A cast connector box at the foot of an industrial robot is closed by a flat steel plate. Stone dust must stay out of the joint between them.

- Heights are from the floor, widths from the box's centre line.
- The box's opening is 220 wide and 180 high, with 20 mm corners, centred at height 126.
- The plate is 268 x 232 with 12 mm corners, centred at height 124.
- Six M6 screws pass through the joint, at 0 and ±122 across and at heights 17 and 231.
- When the screws are tight, the two faces stand 2 mm apart.
- The box's face is as cast; the plate is as rolled.
- The plate comes off for service and goes back on.
- 300 a year.

Six screws round a plate this size can't press a hard gasket evenly, so the seal must be soft. Closed-cell foam 3 mm thick is squeezed by a third in the 2 mm gap, which takes up the rough cast face and any bow in the plate.

The outline follows the plate and the window follows the opening, so nothing hangs into the box or shows outside. That leaves a band at least 24 mm wide. The screws pass through 10 mm holes. At the middle screws, at least 10 mm of foam still lies between hole and opening, so dust that creeps in along a screw meets a seal as well.

Foam alone can't hold the 2 mm gap: it can't stop an M6 screw, which would crush it flat round a plain 6.6 mm hole, and it wouldn't spring back when the plate is refitted. So each hole takes a steel ring 10 mm outside, 6.6 mm inside and 2 mm thick, on which the screw pulls tight. Six rings are ordered with each gasket, and they go back in when the plate does.

It is punched in one stroke on a steel-rule die, which is cheap enough for 300 a year.

CAD program (build123d, mm):

```python
"""Connector gasket."""

import math
from typing import NamedTuple
from build123d import *

class Bolts(NamedTuple):
    """A bolt circle."""
    size: int
    r: float
    angles: tuple

    def spots(self, centre=(0, 0)):
        return [(centre[0] + self.r * math.cos(math.radians(a)), centre[1] + self.r * math.sin(math.radians(a))) for a in self.angles]


def corners(half_u, half_v, centre=(0, 0)):
    return [(centre[0] + i * half_u, centre[1] + j * half_v) for i, j in ((1, 1), (-1, 1), (-1, -1), (1, -1))]


BOX_MOUTH = (220, 180, 20, (0, 126))
GASKET_FREE = 3
CONNECTOR_SCREWS = [(y, z) for y in (-122, 0, 122) for z in (17, 231)]


def point(axis, spot, level):
    u, v = spot
    return Vector({"X": (level, u, v), "Y": (u, level, v), "Z": (u, v, level)}[axis[-1]])


def towards(way):
    return point(way, (0, 0), -1 if way[0] == "-" else 1)


def seat(way, spot, level, turn=0):
    """The place of a part that stands on a face, with its z along way."""
    return Plane(point(way, spot, level), point(way, (1, 0), 0), towards(way)).location * Rot(Z=turn)


def polar(r, angle, centre=(0, 0)):
    return Bolts(0, r, (angle,)).spots(centre)[0]


def swung(spots, angle, centre=(0, 0)):
    """Spots turned by an angle and moved to a centre."""
    return [polar(math.hypot(u, v), math.degrees(math.atan2(v, u)) + angle, centre) for u, v in spots]


def polygon(points, radius=0):
    """Its corners are rounded by radius, or by a corner's own third number."""
    spots = [p[:2] for p in points]
    with BuildSketch() as shape:
        area = sum(a[0] * b[1] - a[1] * b[0] for a, b in zip(spots, [*spots[1:], spots[0]]))
        Polygon(*(spots if area > 0 else spots[::-1]), align=None)
        for corner in points:
            if r := (*corner, radius)[2]:
                fillet(shape.vertices().sort_by_distance(Vector(corner[:2]))[0], r)
    return shape.sketch


def oblong(width, height, radius=0, centre=(0, 0), angle=0):
    return polygon(swung(corners(width / 2, height / 2), angle, centre), radius)


def drill(*groups, above=2):
    """Cuts groups of holes. Threads stand at their major diameter."""
    for holes in groups:
        steps = [(d / 2, depth) for d, depth in (holes.sink or (0, 0), (holes.thread, holes.thread_depth), (holes.d, holes.depth)) if d]
        profile, reached = [(0, above)], -above
        for r, depth in steps:
            if depth > reached:
                profile += [(r, -reached), (r, -depth)]
                reached = depth
        tool = Solid.revolve(Face(Wire.make_polygon([(r, 0, z) for r, z in [*profile, (0, -reached)]])), 360, Axis.Z)
        add([seat(holes.way, spot, holes.level) * tool for spot in holes.spots], mode=Mode.SUBTRACT)


def pierced(outline, *groups):
    """An outline less round holes: (spots, diameter)."""
    with BuildSketch() as flat:
        add(outline)
        for spots, d in groups:
            with Locations(*spots):
                Circle(d / 2, mode=Mode.SUBTRACT)
    return flat.sketch


def plate(flat, thickness, *holes):
    with BuildPart() as part:
        extrude(flat, thickness, dir=(0, 0, 1))
        drill(*holes)
    return part.part


PLATE_OUTLINE = (268, 232, 12, (0, 124))
DISTANCE_RING = (10, 6.6, 2)  # of steel, round each screw, to hold the gap: outside, inside, thickness


def gasket_flat():
    with BuildSketch() as flat:
        add(pierced(oblong(*PLATE_OUTLINE), (CONNECTOR_SCREWS, DISTANCE_RING[0])))
        add(oblong(*BOX_MOUTH), mode=Mode.SUBTRACT)
    return flat.sketch


result = plate(gasket_flat(), GASKET_FREE)
```
